In a six-legged toy one part moves up and down by 3.6 mm and works three legs at once. Angles run from the front leg, radii from the drive shaft, heights from the floor at mid-stroke. Its drive is a 4 mm ball on the edge of a ring, at radius 8.5, angle 0°, height 34.1 and cut flat at radius 9.7, which rocks and must be slid in sideways. The legs end in jaws for level 2.4 mm round bars at height 44.7: one at radius 15.0 and 0°, two at radius 15.4 and 112° and 248°, lying square to 0°, 127° and 233°. Two upright 2 mm steel pins at radius 16.3, ±30°, can guide it. An 8.3 mm sleeve turns in the middle, with a 14 mm flange below 38.0. Ribs above begin at 52.6, and three screw heads that circle at radius 8.7 hang down to 52.4; sliders below reach up to 28.6. A rear lifter, with its plate at 40.2 to 43.2, works the other three legs and sinks as this one rises. The three legs press down with 7.4 N together; a jammed drive reaches 58 N at mid-stroke. Greased; 200,000 a year.

All three bars stand to the side of any guide, so tilting is the problem. I give one pin a bush 19.6 mm long. With 0.15 mm of play it can lean by 0.15 / 19.6, which is 0.23 mm at the farthest bar, 30 mm away. The second pin only stops rotation, in an eye made 0.5 mm longer toward the bush, so the two never bind.

The ball's pocket is in a post right beside the bush, so the drive force has a short lever. It is 4.12 mm high and open on one side for the ball. A 3 mm plate joins post, bush and bars. It lies high, at 47.3 to 50.3 mm, which at the top of the stroke leaves 0.5 mm under the ribs, but only 0.3 mm under the screw heads.

Acetal slides on steel and is moulded in one piece with its bars. The side bars flex a little under the walking load. Whether they survive the 58 N jam has to be tested.

The part in CadQuery (millimetres):

```python
"""Front lifter."""

from math import atan2, cos, degrees, radians, sin, tan
import cadquery as cq

FINE_DRAFT = 0.6
LEAD_IN = 0.3
BOSS_D = 4.6
PIN_FREE = 2.15
CLOSE = 0.12
HIP_R = 32.0
LINK_IN, LINK_Z, TAIL = 4.0, 44.7, 13.0  # a leg's link turns on a pin 4 mm inside its hip, and its jaws lie 13 mm further in
SLEEVE_D = 8.3
WOBBLE_Z = 34.1
WOBBLE_R = 8.5
WOBBLE_BALL = 4.0
LIFTER_Z, LIFTER_PLATE, LIFTER_R, LIFTER_POST, POCKET_LIP = (30.7, 50.3), 3.0, 9.5, (7.6, 12.7, 3.5), 0.6
RAIL_D = 2.4
RAIL_HALF = 2.8
RAIL_SHELF = (2.3, 1.7)
GUIDE_R = 16.3
GUIDE_ANGLES = (30, 210)
THROW = 2.2
KNUCKLE_IN = 12.5


def polar(r, angle, z=0):
    return cq.Vector(r * cos(radians(angle)), r * sin(radians(angle)), z)


def slope(angle):
    return tan(radians(angle))


def level(z):
    return cq.Workplane("XY", origin=(0, 0, z))


def bearing(a, b):
    return degrees(atan2(b.y - a.y, b.x - a.x))


SWING_WAY, KNUCKLE = (0, -1, 1) * 2, polar(HIP_R - KNUCKLE_IN, 60)
SWING = 60 - bearing(KNUCKLE + cq.Vector(0, 2 * THROW, 0), polar(HIP_R, 60))  # from here toward the nearer end leg


def slot(a, b, width, z, depth, draft=0.0):
    """A round-ended slot or rib from a to b."""
    middle = (a + b) * 0.5
    return (
        level(z)
        .moveTo(middle.x, middle.y)
        .slot2D((b - a).Length + width, width, bearing(a, b))
        .extrude(depth, taper=draft)
    )


def rail_places():
    """The middle of each rail of the front lifter, x outward; a side leg's rail lies square to the middle of its swing."""
    places = []
    for k in (0, 2, 4):
        turn = SWING_WAY[k] * SWING / 2
        places.append(
            cq.Location((0, 0, 0), (0, 0, 1), 60.0 * k)
            * cq.Location((HIP_R, 0, LINK_Z), (0, 0, 1), turn)
            * cq.Location((-(LINK_IN + TAIL) * cos(radians(turn)), 0, 0))
        )
    return places


def ball_pocket(reach):
    """Open toward -y, from where the ring's ball is slid in; each lifter stops the ring one way round."""
    return (
        cq.Workplane("YZ", origin=(LIFTER_POST[0] - 0.5, -reach / 2, WOBBLE_Z))
        .slot2D(reach + WOBBLE_BALL + CLOSE, WOBBLE_BALL + CLOSE)
        .extrude(WOBBLE_R + 1.9 - LIFTER_POST[0])
    )


(foot, top), (inner, outer, wide), (shelf, thick) = LIFTER_Z, LIFTER_POST, RAIL_SHELF
guide = polar(GUIDE_R, GUIDE_ANGLES[0])
face, fork, root = top - LIFTER_PLATE, cq.Vector(guide.x, -guide.y, 0), cq.Vector(inner, -1, 0)
head = [(-shelf, RAIL_HALF), (-shelf, -RAIL_HALF), (-shelf - 2.2, 0.3 - RAIL_HALF), (-shelf - 2.2, RAIL_HALF - 0.3)]

# plate
piece = level(face).circle(LIFTER_R).extrude(LIFTER_PLATE)
for at in rail_places():
    a, b, c, d = (cq.Vector(*(at * cq.Location((x, y, -LINK_Z))).toTuple()[0]) for x, y in head)
    across = (d - c).normalized() * (LIFTER_R - 3)
    arm = [(p.x, p.y) for p in (a, b, c, across * -1, across, d)]
    piece = piece.union(level(face).polyline(arm).close().extrude(LIFTER_PLATE))
piece = (
    piece.union(slot(root, fork, BOSS_D, face, LIFTER_PLATE))
    # this eye only keeps it from turning
    .union(level(face).moveTo(fork.x, fork.y).slot2D(0.5 + BOSS_D, BOSS_D, 90).extrude(LIFTER_PLATE))
    .cut(level(face).moveTo(fork.x, fork.y).slot2D(0.5 + PIN_FREE, PIN_FREE, 90).extrude(LIFTER_PLATE))
    # only the rear lifter needs this notch: the front one's post passes its lower plate there
    .cut(
        level(face)
        .moveTo(-inner - 1.7, wide / 2 - POCKET_LIP / 2)
        .rect(4, wide + POCKET_LIP + 1.4)
        .extrude(LIFTER_PLATE)
    )
    .cut(level(face).circle(SLEEVE_D / 2 + 0.3).extrude(LIFTER_PLATE))
)

# rails
rail = (
    level(face - LINK_Z)
    .polyline(head)
    .close()
    .extrude(LINK_Z - RAIL_D / 2 - face, taper=FINE_DRAFT)
    .union(
        cq.Workplane("XY", origin=(-shelf - 0.5, 0, 0))
        .box(shelf + 0.5, 2 * (RAIL_HALF - 0.1), thick, centered=(False, True, True))
    )
    .union(cq.Workplane("XZ").circle(RAIL_D / 2).extrude(RAIL_HALF, both=True))
)
for at in rail_places():
    piece = piece.union(cq.Workplane(obj=rail.val().moved(at)))

# post
grow = (face - WOBBLE_Z) * slope(FINE_DRAFT)
piece = piece.union(
    level(face)
    .moveTo(inner - grow, -POCKET_LIP - grow)
    .rect(outer - inner + grow, wide + POCKET_LIP + 2 * grow, centered=False)
    .extrude(foot - face, taper=FINE_DRAFT)
)

# guide
for end in (foot, top):
    piece = piece.union(slot(cq.Vector(outer - 1.3, wide, 0), guide, 2.4, face, end - face, FINE_DRAFT))
    piece = piece.union(
        level(face)
        .moveTo(guide.x, guide.y)
        .circle((BOSS_D + 0.1) / 2)
        .extrude(end - face, taper=FINE_DRAFT)
    )
piece = piece.copyWorkplane(cq.Workplane("XY", origin=(guide.x, guide.y, top))).cskHole(
    PIN_FREE, PIN_FREE + 2 * LEAD_IN, 90
)

result = piece.cut(ball_pocket(WOBBLE_BALL))
```
